Top cover, front part, for the wheeled base of a robot whose leg rises through it. Origin: floor under the waist axis; y runs rearward, z up.

- Side walls below end at z = 239: 502 mm wide, from y = -308 to 276.
- It lies on two steel cheeks at x = ±110, whose tops are at z = 366 at y = 0 and rise 4° rearward. M4 threads at 70 and 150 along them.
- The leg, 176 mm wide, reaches forward to y = -122. The cover must come off forward with the leg in place.
- A rear cover meets it at y = 125.
- LEDs inside shine out: 44 round the front at z = 254, 1.9° apart; on each flank six along each line (y, z) from (-228, 257) to (-201, 319) and from (-193, 251) to (-164, 323), and three small ones from y = -215 at z = 263, 7.5 apart.
- Indoors; 50 a year.

At 50 a year this wide, open shape suits ABS sheet formed over a tool, with a 3 mm wall, then routed, drilled and painted. The walls lean inward all the way up from the 502 mm rim, so the sheet lifts off the tool. A 9 mm blend softens the change of slope.

The flat deck on top lies on the steel cheeks and follows their 4°. Two 5.5 mm holes take the M4 screws at 70 with a little room, as a formed sheet is less exact than the threads below it. The threads at 150 lie behind the seam and hold the rear cover. The cheeks carry anyone who leans on it.

The leg's opening is 196 mm wide, 10 mm clear on each side, and starts at y = -135. It runs out through the rear edge, so the hood slides forward past the leg. That edge stops 0.3 mm short of y = 125, half of the seam. Each LED gets its own hole square to the skin: 68 of 4.2 mm, and six of 2.1 mm for the small ones.

CAD program (FreeCAD, mm):

```python
"""Hood."""

import math
import FreeCAD as App
import Part
from FreeCAD import Vector

SEAM = 0.6
CLEAR = {2.5: 2.9, 3: 3.4, 4: 4.5, 5: 5.5, 6: 6.6, 8: 9, 10: 11}  # ISO 273 medium
LEFT, RIGHT = 1, -1
HOOD_ROWS = [(240, 251, -310, 276, 3.2), (268, 247, -307, 270, 3.2), (300, 237, -297, 257, 3.2), (335, 223, -280, 239, 3.2), (390, 197, -245, 206, 3.2)]
DECK_Z, DECK_TILT = 369, 4  # the hood's top: its height at y = 0; it rises to the rear
BROW_ROWS = [(-44, 272, -352, 270, 3.4), (0, 178, -212, 202, 4)]  # the slope round the deck, measured from the deck
PLATE = 12
OUTER_X = 104
DECK_SCREWS = (70, 150)
HOOD_WALL = 3
HOOD_BLEND = 9
SHIN_SLOT = 93
HOOD_SEAM_Y = 125  # the hood parts here, so that it comes off round the leg
BAND_Z, UPRIGHTS = 254, [((-228, 257), (-201, 319)), ((-193, 251), (-164, 323))]  # the lights' middle lines, in (y, z)
LIGHT_TICKS = [(-215 + 7.5 * k, 263) for k in range(3)]
LAMP_HOLE = 4.2
BAND_LAMPS = 44
BAND_STEP = 1.9
UPRIGHT_LAMPS = 6
PX = Vector(1, 0, 0)


def polar(r, angle, z=0.0):
    return Vector(r * math.cos(math.radians(angle)), r * math.sin(math.radians(angle)), z)


def section(z, half, front, back, n):
    """24 points at even steps round the outline at height z. n: 2 an ellipse, 3 full, 6 nearly square."""
    mid, halves = (front + back) / 2, []
    for high in (back - mid, front - mid):
        turns = [k * math.pi / 400 for k in range(201)]
        fine = [Vector(half * math.cos(t) ** (2 / n), mid + high * math.sin(t) ** (2 / n), z) for t in turns]
        run = [0.0]
        for a, b in zip(fine, fine[1:]):
            run.append(run[-1] + (b - a).Length)
        quarter = []
        for k in range(6):
            s = run[-1] * k / 6
            i = max(j for j in range(200) if run[j] <= s)
            quarter.append(fine[i] + (fine[i + 1] - fine[i]) * ((s - run[i]) / (run[i + 1] - run[i])))
        halves.append([*quarter, Vector(0, mid + high, z), *(Vector(-p.x, p.y, z) for p in reversed(quarter))])
    return halves[0] + halves[1][-2:0:-1]


def inside(grid, wall):
    """The sections moved in by the wall, square to the skin. At the open ends the room runs 1 past them."""
    room = []
    for i, row in enumerate(grid):
        below, above, points = grid[max(i - 1, 0)], grid[min(i + 1, len(grid) - 1)], []
        for k, p in enumerate(row):
            up = above[k] - below[k]
            normal = (row[(k + 1) % 24] - row[k - 1]).cross(up)
            normal.normalize()
            q = p - normal * wall
            if i in (0, len(grid) - 1):
                way = 1 if i else -1
                q = q + up * ((p.z + way - q.z) / up.z)
            points.append(q)
        room.append(points)
    return room


def even(rows):
    """Rows at even steps, on curves that pass through the given ones and never overshoot them."""
    steps = [math.hypot(b[0] - a[0], max(abs(v - u) for u, v in zip(a[1:4], b[1:4]))) for a, b in zip(rows, rows[1:])]
    rates = [[(v - u) / h for u, v in zip(a, b)] for a, b, h in zip(rows, rows[1:], steps)]
    slopes = [rates[0], *([2 * p * q / (p + q) if p * q > 0 else 0 for p, q in zip(a, b)] for a, b in zip(rates, rates[1:])), rates[-1]]
    out, count = [], min(max(round(sum(steps) / 11), 20), 36)
    for i in range(count):
        s, k = i * sum(steps) / (count - 1), 0
        while k < len(steps) - 1 and s > steps[k]:
            s, k = s - steps[k], k + 1
        t, h = s / steps[k], steps[k]
        out.append([(1 + 2 * t) * (1 - t) ** 2 * a + t * (1 - t) ** 2 * h * p + t * t * (3 - 2 * t) * b + t * t * (t - 1) * h * q
                    for a, b, p, q in zip(rows[k], rows[k + 1], slopes[k], slopes[k + 1])])
    return out


DECK = App.Placement(Vector(0, 0, DECK_Z), App.Rotation(PX, DECK_TILT))


def hood_body(rows, wall):
    """Lofted through closed curves that start at the rear."""
    grid = [section(*row) for row in rows]
    rings = inside(grid, wall) if wall else grid
    wires = []
    for ring in rings:
        curve = Part.BSplineCurve()
        curve.interpolate(Points=ring[6:] + ring[:6], PeriodicFlag=True, Parameters=[float(k) for k in range(25)])
        wires.append(Part.Wire([curve.toShape()]))
    return Part.makeLoft(wires, True, False, False, 8)


def hood_skin(wall=0.0):
    """The hood as a closed body, or the room under it."""
    base = Part.makeBox(900, 900, BROW_ROWS[0][0] + 1 + 240, Vector(-450, -450, -240))
    crown = hood_body(BROW_ROWS, wall).fuse(base)
    if wall:
        crown = crown.cut(Part.makeBox(900, 900, 2 * wall, Vector(-450, -450, -wall)))
    skin = hood_body(even(HOOD_ROWS), wall).common(crown.transformed(DECK.toMatrix()))
    # the edges round the deck and round the foot of its slope
    rims = [e for e in skin.Edges if e.BoundBox.ZMin > HOOD_ROWS[1][0] and e.BoundBox.XLength > 1]
    return skin.makeFillet(HOOD_BLEND - wall, rims)


def deck_points(z=0.0):
    return [Vector(x, y, z) for x in (-OUTER_X - PLATE / 2, OUTER_X + PLATE / 2) for y in DECK_SCREWS]


def hood_opening():
    """The way for the shin in the hood."""
    half, end = SHIN_SLOT + 5, -135
    opening = Part.makeBox(2 * half, HOOD_SEAM_Y + 100 - end, 500, Vector(-half, end, 0))
    return opening.makeFillet(10, [e for e in opening.Edges if e.BoundBox.ZLength > 1])


def on_hood(skin, start, way):
    """Where a line from inside leaves the hood, and the way out that is square to it there."""
    line = skin.common(Part.makeLine(start, start + way * 1000))
    at = max((v.Point for v in line.Vertexes), key=lambda p: p.dot(way))
    spot = Part.Vertex(at)
    face = min(skin.Faces, key=lambda f: f.distToShape(spot)[0])
    return at, face.normalAt(*face.Surface.parameter(at))


def lamp_holes(skin):
    """(place, way out, diameter) of the holes behind the lights, one for each LED"""
    lines = [(Vector(0, 0, BAND_Z), polar(1, BAND_STEP * (k - (BAND_LAMPS - 1) / 2) - 90), LAMP_HOLE) for k in range(BAND_LAMPS)]
    for side in (LEFT, RIGHT):
        for upright in UPRIGHTS:
            foot, top = [Vector(0, y, z) for y, z in upright]
            lines += [(foot + (top - foot) * ((k + 0.5) / UPRIGHT_LAMPS), PX * side, LAMP_HOLE) for k in range(UPRIGHT_LAMPS)]
        lines += [(Vector(0, y, z), PX * side, LAMP_HOLE / 2) for y, z in LIGHT_TICKS]
    return [(*on_hood(skin, start, way), d) for start, way, d in lines]


skin = hood_skin()
hood = skin.cut(hood_skin(HOOD_WALL))
hood = hood.common(Part.makeBox(800, 400 + HOOD_SEAM_Y - SEAM / 2, 500, Vector(-400, -400, 0)))
hood = hood.cut(hood_opening())

down = DECK.Rotation.multVec(Vector(0, 0, -1))
rods = [Part.makeCylinder(CLEAR[5] / 2, 6, DECK.multVec(p), down) for p in deck_points(1)]
rods += [Part.makeCylinder(d / 2, HOOD_WALL + 2, at + out, out * -1) for at, out, d in lamp_holes(skin)]

result = hood.cut(rods)
Part.show(result)
```
